**Background:** A 14 mm drawbar runs through a spindle shaft that turns at 18,000 rpm. It carries a long stack of disc springs and is guided only at its ends, 252 mm apart. With the springs' mass it would whirl at about 14,000 rpm, so it needs support near the middle.

**Requirements**
- Support the drawbar from the shaft's honed bore, 28.5 H7.
- Sit between two halves of the spring stack. Each is 102.75 mm long when fitted, in a space of 211.5 mm that ends at the rear guide.
- The end discs press on both faces with 2.8 to 4.3 kN, between 27.2 and 28 mm diameter.
- At each tool change the drawbar moves 8 mm and back. The support moves half as far, so it slides on both the bar and the bore.
- Life: one million tool changes, in MoS2 paste, with no access.
- Quantity: 400 a year.

A plain ring between the spring halves is enough. It leaves 143 mm as the longest free span of the drawbar. Whirling speed goes with the inverse square of the span, so it rises by up to (252 / 143)² = 3.1 times, well clear of 18,000 rpm.

The ring slides 4 mm each way on both surfaces, which makes 8 km in a million changes. I therefore turn it from 100Cr6, harden it and grind it all over.

The bore is 14.03 mm and the outside 28.47 mm, so there is at least 0.03 mm of play on each. More would let the bar wander off centre. The 6 mm length fills what the two spring halves leave.

The chamfers differ. Inside, 0.5 mm is harmless. Outside it is only 0.2 mm, which keeps the face flat out to 28.07 mm. With 0.5 mm the end discs, which bear out to 28 mm, would hang over the edge.

The part in build123d (millimetres):

```python
"""Disc guide. Slides between the halves of the disc stack, and keeps the drawbar from whirling."""

from build123d import *

CENTRE = [(0, 0)]
DRAWBAR_D = 14
DISC_WAY = 28.5
DISC_GUIDE, DISC_GUIDE_PLAY = 6, 0.03
CUT = Mode.SUBTRACT


def boss(d, z0, z1, at=CENTRE, mode=Mode.ADD):
    with Locations(*[(x, y, (z0 + z1) / 2) for x, y in at]):
        Cylinder(d / 2, abs(z1 - z0), mode=mode)


def bore(d, z0, z1, at=CENTRE):
    boss(d, z0, z1, at, CUT)


def rims(*rings):
    """The circular edges at (diameter, z)."""
    return [e for e in edges().filter_by(GeomType.CIRCLE) for d, z in rings
            if abs(2 * e.radius - d) < 0.25 and (e.arc_center - Vector(0, 0, z)).length < 0.15]


def ring_of(bore_d, outside, length):
    with BuildPart() as ring:
        boss(outside, 0, length)
        bore(bore_d, 0, length)
    return ring.part


inside, outside = DRAWBAR_D + DISC_GUIDE_PLAY, DISC_WAY - DISC_GUIDE_PLAY
with BuildPart() as guide:
    add(ring_of(inside, outside, DISC_GUIDE))
    for d, size in ((inside, 0.5), (outside, 0.2)):
        chamfer(rims((d, 0), (d, DISC_GUIDE)), size)

result = guide.part
```
